A 1.1 kW servo motor needs a shaft to carry its rotor and drive a belt pulley at 2,000 rpm, with 15 N m peaks and 500 N of belt pull 40 mm ahead of the mounting face; we build 3,000 a year. In mm behind that face, it meets the pulley's 19 bore from -45 to -28.5 (6 wide keyway, M5 end screw), a 20 lip seal from -12 to -5, a 6205 from 3 to 18 that must fix it both ways, a 26 bore rotor stack from 43 to 147 that is put on hot from the rear, and a floating 6204 from 167.5 to 181.5. Behind these come a brake hub with a 17 bore from 214.7 to 225.7 (5 wide keyway, 9.8 N m), a 12 seal from 230.5 to 235.5, and an encoder spindle that seats at 236.5, with an 8 bore 15.5 deep and a central M4 screw.

Belt pull and the seats set the sizes. Bending is worst where the 20 mm seal track meets the bearing seat: 500 N × 39 mm / 785 mm³ = 25 MPa, so plain C45 will do, turned from bar with the seats ground.

The thickest part, 31 mm from 18 to 43, is both the front bearing's shoulder and the rotor stack's stop. From there the shaft steps down both ways, so every piece slides on from its own end. The stack's seat is 26.04 mm, for 0.04 mm of grip; behind it 25.6 mm lets the stack pass and still gives the rear bearing a shoulder.

A circlip groove ahead of the 6205 fixes the shaft the other way, and a second one holds the brake hub against a 19.5 mm shoulder. Both key seats lie on one side, for one milling set-up. The tail stops 1 mm short of the spindle's bore floor, so that the M4 screw pulls the spindle onto the shoulder at 236.5.

CAD program (build123d, mm):

```python
"""Shaft. Its origin lies in the mounting face."""

import math
from build123d import *

PITCH = {3: 0.5, 4: 0.7, 5: 0.8}
LEAD_IN = 0.5
CORE_FIT = 0.04
BEARING_GRIP = 0.004
SEAL = (20, 32, 7)  # bore, outside, width: DIN 3760
FRONT_BEARING, FRONT_BEARING_AT = (25, 52, 15), 3  # 6205
STATOR_AT = 47
LAMINATIONS, LAMINATION_T = 192, 0.5
STACK_L = LAMINATIONS * LAMINATION_T
CORE_BORE = 26
BALANCE_T = 4
REAR_BEARING, REAR_BEARING_AT = (20, 47, 14), 167.5  # 6204
BRAKE_HUB_AT = 214.7
BRAKE_HUB_L = 11
BRAKE_HUB_BORE = 17
BRAKE_KEY = (5, 10, 3, 2.3)  # DIN 6885 A: width, length, depth in the shaft, depth in the hub
DUST_SEAL = (12, 22, 5)
DISC_HUB_AT = 236.5
DISC_HUB_BORE = 8
DISC_HUB_DEPTH = 15.5
SHAFT_END, SHAFT_D, SEAL_TRACK_AT = -45, 19, -13
KEY_AT, KEY = -29, (6, 28, 3.5, 2.8)  # DIN 6885 A: width, length, depth in the shaft, depth in the hub
CENTRE_THREAD = 10
FRONT_CLIP, REAR_CLIP = (23.9, 1.2, 30), (16.2, 1, 21.5)  # DIN 471: groove, thickness, outside
SHAFT_TAIL, TAIL_THREAD = DISC_HUB_AT + DISC_HUB_DEPTH - 1, 10  # M4
SHAFT_STEPS = [  # diameter, where it ends
    (SHAFT_D - 0.01, SEAL_TRACK_AT),
    (SEAL[0], -1),
    (FRONT_BEARING[0] + BEARING_GRIP, FRONT_BEARING_AT + FRONT_BEARING[2]),
    (31, STATOR_AT - BALANCE_T),
    (CORE_BORE + CORE_FIT, STATOR_AT + STACK_L + BALANCE_T),
    (25.6, REAR_BEARING_AT),
    (REAR_BEARING[0] + BEARING_GRIP, REAR_BEARING_AT + REAR_BEARING[2] + 1),
    (19.5, BRAKE_HUB_AT),
    (BRAKE_HUB_BORE - 0.01, BRAKE_HUB_AT + BRAKE_HUB_L + 2.8),
    (DUST_SEAL[0], DISC_HUB_AT),
    (DISC_HUB_BORE - 0.01, SHAFT_TAIL),
]
UP = (Align.CENTER, Align.CENTER, Align.MIN)


def outline(corners, plane=Plane.XY):
    """A face through corners (u, v) or (u, v, corner radius)."""
    with BuildSketch(plane) as sketch:
        Polygon(*[c[:2] for c in corners], align=None)
        for u, v, radius in (c for c in corners if len(c) > 2):
            fillet(sketch.vertices().sort_by_distance((u, v, 0))[0], radius)
    return sketch.sketch


def section(corners):
    """Half of a round piece's section."""
    return outline(corners, Plane.XZ)


def sleeve(bore, outside, length, edge=0, start=0):
    """The section of a ring, with its edges chamfered."""
    a, b, end = bore / 2, outside / 2, start + length
    if not edge:
        return [(a, start), (b, start), (b, end), (a, end)]
    return [(a, start + edge), (a + edge, start), (b - edge, start), (b, start + edge), (b, end - edge), (b - edge, end), (a + edge, end), (a, end - edge)]


def holes(spots, d, start, end):
    """Holes along Z, from start to end."""
    with Locations([(x, y, min(start, end)) for x, y in spots]):
        Cylinder(d / 2, abs(end - start), align=UP, mode=Mode.SUBTRACT)


def tapped_holes(spots, d, start, end):
    """Blind threads along Z, drilled three pitches deeper."""
    holes(spots, d, start, end)
    holes(spots, d - PITCH[d], end, end + math.copysign(3 * PITCH[d], end - start))


GROOVE_PLAY = 0.1
CLIP_GROOVES = [(FRONT_CLIP[0], FRONT_BEARING_AT - FRONT_CLIP[1] - GROOVE_PLAY, FRONT_BEARING_AT),
                (REAR_CLIP[0], BRAKE_HUB_AT + BRAKE_HUB_L, BRAKE_HUB_AT + BRAKE_HUB_L + REAR_CLIP[1] + GROOVE_PLAY)]  # diameter, from, to
KEY_SEATS = [(KEY, KEY_AT, SHAFT_D), (BRAKE_KEY, BRAKE_HUB_AT + BRAKE_HUB_L / 2, BRAKE_HUB_BORE)]


def shaft_profile():
    """Front to rear, with a lead-in where each seat begins; a low step is all lead-in."""
    radii = [0, *(d / 2 for d, _ in SHAFT_STEPS), 0]
    corners = []
    for k, z in enumerate([SHAFT_END, *(end for _, end in SHAFT_STEPS)]):
        low, high = sorted(radii[k:k + 2])
        way = 1 if radii[k] < radii[k + 1] else -1
        lead = high - low if high - low < 0.6 else min(LEAD_IN, (high - low) / 4)
        corners += [(low, z), *([(high - lead, z)] if lead < high - low else []), (high, z + way * lead)][::way]
    return corners


with BuildPart() as shaft:
    revolve(section(shaft_profile()), Axis.Z)
    for d, start, end in CLIP_GROOVES:
        revolve(section(sleeve(d, d + 4, end - start, start=start)), Axis.Z, mode=Mode.SUBTRACT)
    for (width, length, depth, _), middle, d in KEY_SEATS:
        with BuildSketch(Plane.XZ.offset(d / 2 - depth)):
            with Locations((0, middle)):
                SlotOverall(length, width, rotation=90)
        extrude(amount=depth, mode=Mode.SUBTRACT)
    tapped_holes([(0, 0)], 4, SHAFT_TAIL, SHAFT_TAIL - TAIL_THREAD)
    tapped_holes([(0, 0)], 5, SHAFT_END, SHAFT_END + CENTRE_THREAD)

result = shaft.part
```
